Design the driving pulley for a robot's vertical axis.
- It sits on a servo shaft of 19 mm with a 6 mm parallel key, 16 mm long. The motor gives 7.16 N m at peak and may turn at 5000 rpm at most.
- It drives a 36-tooth pulley through an HTD 5M belt, 15 mm wide and 425 mm long. The driven pulley must reach 5160 rpm.
- The centre distance is 120 mm, adjustable by 2.5 mm each way.
- Separate 66 mm discs close both ends, and an end screw clamps the stack on the shaft. The shaft leaves 20 mm for the pulley and both discs, and the second disc must stand past the shaft's end.
- Its inertia adds to the motor's at every start.
- Clean, dry room inside the arm.
- 400 a year.

The tooth count comes first. With 36 teeth the motor would have to turn at 5160 rpm, over its limit; with 38 it turns at 5160 x 36 / 38 = 4890 rpm. The belt then fits at (425 − 37 x 5) / 2 = 120 mm.

Aluminium 6061-T6 keeps the inertia low. The blank is turned to 59.3 mm, the grooves are milled and the keyway is broached. The peak torque pulls 7.16 / 0.0302 = 237 N on the belt. On the key it presses 754 N over about 10 x 2.5 mm, or 30 MPa, which aluminium stands.

The width is 17.5 mm: the 15 mm belt has 2.5 mm of play between the discs. With both discs, each 1.5 mm thick, the stack ends about half a millimetre past the shaft's 20 mm, so the end screw clamps the second disc and not the shaft's end.

The model, in FreeCAD:

```python
"""Lift motor pulley."""

import math
import FreeCAD as App
import Part
from FreeCAD import Vector

LIFT_TEETH = 38
GROOVE_FLANK = 6
LIFT_PULLEY_W = 17.5


class Servo:
    """Catalogue sizes of an AC servo motor."""
    def __init__(self, shaft, key):
        self.shaft = shaft
        self.key = key


LIFT_SERVO = Servo(19, 6)  # 750 W with brake


class Belt:
    """Catalogue sizes of a round-tooth belt, and of the grooves that it runs in."""
    def __init__(self, pitch, pitch_line, groove_depth, floor_radius, tip_radius):
        self.pitch = pitch
        self.pitch_line = pitch_line
        self.groove_depth = groove_depth
        self.floor_radius = floor_radius
        self.tip_radius = tip_radius


LIFT_BELT = Belt(5, 0.57, 2.16, 1.63, 0.48)  # HTD 5M


def polar(r, angle):
    return Vector(r * math.cos(math.radians(angle)), r * math.sin(math.radians(angle)), 0)


def ring_outline(inside, outside, z0, z1, edge=0.3):
    r0, r1 = inside / 2, outside / 2
    corners = [
        (r0 + edge, z0), (r1 - edge, z0),
        (r1, z0 + edge), (r1, z1 - edge),
        (r1 - edge, z1), (r0 + edge, z1),
        (r0, z1 - edge), (r0, z0 + edge),
    ]
    return [Vector(r, 0, z) for r, z in corners]


def spin(outline):
    section = Part.Face(Part.makePolygon(outline + outline[:1]))
    return section.revolve(Vector(0, 0, 0), Vector(0, 0, 1), 360)


def tip_r(belt, teeth):
    return teeth * belt.pitch / math.tau - belt.pitch_line


def groove_centre(belt, teeth):
    """From the axis to the centre of a groove's round floor."""
    return tip_r(belt, teeth) - belt.groove_depth + belt.floor_radius


def groove_flank(belt, teeth):
    """The +y side of a groove on +x: where its floor ends, where its straight flank ends, the centre of the tip radius, and where that meets the rim."""
    along, across, rim = polar(1, GROOVE_FLANK), polar(1, GROOVE_FLANK + 90), tip_r(belt, teeth) + 0.01
    foot = Vector(groove_centre(belt, teeth), 0, 0) + across * belt.floor_radius
    beside = foot + across * belt.tip_radius
    flank = math.sqrt((rim - belt.tip_radius) ** 2 - beside.dot(across) ** 2) - beside.dot(along)
    centre = beside + along * flank
    return foot, foot + along * flank, centre, Vector(centre).normalize() * rim


def groove_cutter(belt, teeth, z0, z1):
    foot, top, centre, rim = groove_flank(belt, teeth)
    middle = centre + (top + rim - centre * 2).normalize() * belt.tip_radius
    outside = rim + Vector(1, 0, 0)
    foot_2, top_2, middle_2, rim_2, outside_2 = [Vector(p.x, -p.y, 0) for p in (foot, top, middle, rim, outside)]
    groove = Part.Wire([
        Part.Arc(foot_2, Vector(tip_r(belt, teeth) - belt.groove_depth, 0, 0), foot).toShape(),
        Part.makeLine(foot, top),
        Part.Arc(top, middle, rim).toShape(),
        Part.makeLine(rim, outside),
        Part.makeLine(outside, outside_2),
        Part.makeLine(outside_2, rim_2),
        Part.Arc(rim_2, middle_2, top_2).toShape(),
        Part.makeLine(top_2, foot_2),
    ])
    cutter = Part.Face(groove).extrude(Vector(0, 0, z1 - z0))
    cutter.translate(Vector(0, 0, z0))
    return cutter


def keyway_top(shaft, key):
    """From the axis to the floor of a hub's keyway, DIN 6885."""
    return shaft / 2 + key / 2 - 0.2


def motor_pulley(belt, teeth, width, shaft, key):
    origin, axis = Vector(0, 0, 0), Vector(0, 0, 1)
    # The seam of the blank lies in a groove and in the keyway
    blank = spin(ring_outline(shaft, 2 * tip_r(belt, teeth), 0, width)).rotated(origin, axis, 180 / teeth)
    groove = groove_cutter(belt, teeth, 0, width)
    grooves = [groove.rotated(origin, axis, (i + 0.5) * 360 / teeth) for i in range(teeth)]
    keyway = Part.makeBox(keyway_top(shaft, key), key, width, Vector(0, -key / 2, 0))
    return blank.cut(grooves).cut(keyway)


result = motor_pulley(LIFT_BELT, LIFT_TEETH, LIFT_PULLEY_W, LIFT_SERVO.shaft, LIFT_SERVO.key)
Part.show(result)
```
